A 3.8 t seabed vehicle rests on a deck stand between dives. This part is the stand's runner: it lies on the ship's deck and carries two pedestals.

- The pedestals' centres are 2,470 mm apart, and each is 620 mm long at its foot.
- Each pedestal has two side plates that lap the runner, with 120 mm between them. Its bent cap stands on the runner's top, 120 mm over the deck.
- Each pedestal brings 10 kN with the vehicle loaded.
- Worst case: a high spot in the deck carries the runner midway between the pedestals.
- Salt water washes over it and must not stay inside.
- Up to 3.5 m of deck length is free.
- Two are needed a year.

The pedestals fix the outside of the section at 120 x 120 mm, so a stock box tube fits and only needs sawing. The wall is what I have to choose.

With the deck touching only at the middle, the bending moment is 10 kN x 1.235 m = 12.4 kN m. A 5 mm wall then bears about 150 MPa, against 235 for S235. A 3 mm wall would be at its yield. A stronger steel would gain nothing here.

The length is 3,130 mm: the pedestals' spacing, one foot length, and 20 mm beyond each foot for the end weld. Both ends stay open, so water runs out and no drain holes are needed. The tube is painted together with the stand after welding.

The model, in FreeCAD:

```python
"""Skid."""

import FreeCAD as App
import Part
from FreeCAD import Vector

PEDESTALS = (-1330, 1140)
SKID = (120, 120, 5, 10)
PEDESTAL_FOOT = 310


def bar(length, w, h, radius):
    """A bar along x, centred on the origin, with its long edges rounded."""
    solid = Part.makeBox(length, w, h, Vector(-length / 2, -w / 2, -h / 2))
    long_edges = [e for e in solid.Edges if e.BoundBox.XLength > length / 2]
    return solid.makeFillet(radius, long_edges)


SKID_Y = (PEDESTALS[0] - PEDESTAL_FOOT - 20, PEDESTALS[1] + PEDESTAL_FOOT + 20)
size = SKID
length = SKID_Y[1] - SKID_Y[0]

w, h, wall, r = size
piece = bar(length, w, h, r).cut(bar(length, w - 2 * wall, h - 2 * wall, r - wall))

result = piece
Part.show(result)
```
